One side of a spraying drone's landing gear, front and rear legs together.

- Datum, in the gear's own plane: x forward, z up from the axis of the ground run. The plane leans 9 degrees.
- Upper ends: held in round 22 mm cradles. The rear one is centred at x = -208, z = 269, and runs down and back at 61 degrees to the ground. The front one is at x = 343, z = 415, and runs down and forward at 79 degrees.
- Two M5 screws, 40 mm apart, cross each cradle square to the plane.
- Rubber feet, 32 mm long, at x = -256 and x = 336, on straight runs at z = 0.
- A crossbar clamp grips the straight rear leg at x = -267, z = 164.
- Load: 52 kg aircraft, landing at 2 g, at worst on one foot: 1,020 N.
- Wet, rough ground.
- 40,000 a year.

Both legs and both ground runs can be one line in one plane, so I make them from a single tube with no joints to crack. It is 22 x 1.5 mm in 6061, bent soft, then solution-treated, quenched and aged to T6. All seven bends have a 45 mm radius, so one bending former serves.

The worst section is the rear bend, which swings about 70 mm behind its foot. 1,020 N × 70 mm = 71 N m, and the tube's 464 mm³ turns that into 154 MPa. Compression adds 11 MPa, and 6061-T6 yields at roughly 240 MPa.

Between the feet the tube rises 60 mm, so a clod or stubble there doesn't lift a foot off the ground. The straight runs at the feet are about 44 and 37 mm long, enough for the 32 mm sleeves. Four 5.5 mm holes are drilled in a jig after the heat treatment, because bending and quenching would shift them.

Rain and spray get in at the tube's open upper ends. With no way out they would stand in both ground runs, where they would eat at the wall and could split it in a frost. So each run has a 4 mm drain hole in its underside, at x = -236 and x = 316, which is 2 mm clear of the rubber feet. Both are drilled in the same jig, through the lower wall only.

CAD program (CadQuery, mm):

```python
"""Landing frame, drawn flat: x is forward, y is the brief's z, and z is square to the gear's plane."""

import math
import cadquery as cq

LEFT, RIGHT = 1, -1
SIDES = (LEFT, RIGHT)
LEG_D, LEG_WALL, LEG_BEND = 22, 1.5, 45
LEG_PATH = [(-190, 302), (-358, 0), (-220, 0), (-155, 60), (238, 60), (299, 0), (400, 0), (398, 125), (336, 452)]
LEG_CAP_AT = 38
LEG_SCREW_PITCH = 40
LEG_SCREW_HOLE_D = 5.5
LEG_DRAINS_X, LEG_DRAIN_D = (-236, 316), 4  # beside the rubber feet


def on_leg(start, end, distance):
    """A point on the landing tube's centre line."""
    (x0, z0), (x1, z1) = LEG_PATH[start], LEG_PATH[end]
    part = distance / math.hypot(x1 - x0, z1 - z0)
    return x0 + part * (x1 - x0), z0 + part * (z1 - z0)


def landing_tube():
    (x0, z0), (x1, z1) = LEG_PATH[:2]
    path = cq.Wire.makePolygon([cq.Vector(x, z, 0) for x, z in LEG_PATH]).fillet(LEG_BEND)
    start = cq.Plane(origin=(x0, z0, 0), xDir=(0, 0, 1), normal=(x1 - x0, z1 - z0, 0))
    return cq.Workplane(start).circle(LEG_D / 2).circle(LEG_D / 2 - LEG_WALL).sweep(path)


def landing_holes():
    seats = [
        on_leg(start, end, LEG_CAP_AT + side * LEG_SCREW_PITCH / 2)
        for start, end in ((0, 1), (-1, -2))
        for side in SIDES
    ]
    tops = cq.Workplane("XY").pushPoints(seats).circle(LEG_SCREW_HOLE_D / 2).extrude(LEG_D / 2 + 1, both=True)
    drains = (
        cq.Workplane("XZ")
        .workplane(offset=LEG_D / 2 + 1)
        .pushPoints([(x, 0) for x in LEG_DRAINS_X])
        .circle(LEG_DRAIN_D / 2)
        .extrude(-(LEG_WALL + 2))  # through the lower wall only
    )
    return tops, drains


blank = landing_tube()
tops, drains = landing_holes()

result = blank.cut(tops).cut(drains)
```
